A cardboard robot waves at people, and its hands should read as hands from across a desk. Each goes on the lower end of an arm, a square tube 18 mm across with a flat end. With the arm hanging, that end is 15 mm above the desk, and the hand must not touch it. Nor should it stand out past the arm's sides, since the arm swings beside a wall. The hand carries nothing. If somebody holds its tip, the servo pushes with about 3.1 N, sideways to the fingers' flat faces. Build two.

What people recognise is separate fingers and a thumb, so I cut three fingers and one thumb from the same piece as the palm. The stock is 1.5 mm card, laser-cut and folded.

The palm is 16 x 12 mm and is glued to the tube's end. The fingers fold down from one long edge and the thumb from the other; with their creases they span 18 mm, flush with the arm.

Each finger is 4 mm wide with 2 mm between neighbours. After 3 mm it bends 30° inward and ends in a round tip. The hand reaches 12.3 mm, which leaves 2.7 mm above the desk.

If one finger took the whole 3.1 N, 10 mm from its root, the stress would be 31 / 4 = 8 MPa. That is to be tried; a creased finger can be bent back.

CAD program (OpenSCAD, mm):

```openscad
// Fingers. A palm glued to the arm's end, with three fingers and a thumb.
// The origin is the middle of the glued face. z points to the fingertips, so the hand is drawn upside down.

$fn = 96;

CARD = 1.5;
FOLD_R = CARD;
BEND = CARD + FOLD_R;  // what a square crease takes from each panel
ARM = 18;
FINGER_W = 4;
FINGER_PITCH = 6;
FINGER_ROOT = 3;
FINGER_TIP = 5.5;
KNUCKLE = 30;
eps = 0.01;

palm_w = 2 * FINGER_PITCH + FINGER_W;
palm_l = ARM - 2 * BEND;

// The panel past a crease. A panel's x runs along its crease, y away from it, z into the card; the angle folds toward z.
module beyond(angle) {
    translate([0, 0, BEND])
        rotate([angle, 0, 0])
            translate([0, 0, -BEND])
                children();
}

// One face of a crease, seen along its axis, reaching eps into the panels at both ends.
function bend_line(r, angle) = let (n = ceil(angle * $fn / 360)) concat(
    [[-eps, -r]],
    [for (i = [0:n]) let (a = angle * i / n) r * [sin(a), -cos(a)]],
    [r * [sin(angle), -cos(angle)] + eps * [cos(angle), sin(angle)]]
);

// Adds a crease at a panel's edge, and puts the next panel past it.
module fold(length, angle = 90) {
    outer = bend_line(BEND, angle);
    inner = bend_line(FOLD_R, angle);
    translate([0, 0, BEND])
        rotate([90, 0, 90])
            linear_extrude(length, center = true)
                polygon(concat(outer, [for (i = [len(inner) - 1:-1:0]) inner[i]]));
    beyond(angle) children();
}

module root() {
    translate([-FINGER_W / 2, 0, 0])
        cube([FINGER_W, FINGER_ROOT, CARD]);
}

module tip() {
    linear_extrude(CARD) {
        translate([-FINGER_W / 2, 0])
            square([FINGER_W, FINGER_TIP - FINGER_W / 2]);
        translate([0, FINGER_TIP - FINGER_W / 2])
            circle(FINGER_W / 2);
    }
}

module finger() {
    fold(FINGER_W) {
        root();
        translate([0, FINGER_ROOT, 0])
            fold(FINGER_W, KNUCKLE)
                tip();
    }
}

union() {
    translate([-palm_w / 2, -palm_l / 2, 0])
        cube([palm_w, palm_l, CARD]);
    for (place = [[-FINGER_PITCH, 1], [0, 1], [FINGER_PITCH, 1], [0, -1]]) {
        across = place[0];
        side = place[1];
        translate([across, side * palm_l / 2, 0])
            rotate([0, 0, 90 - 90 * side])
                finger();
    }
}
```
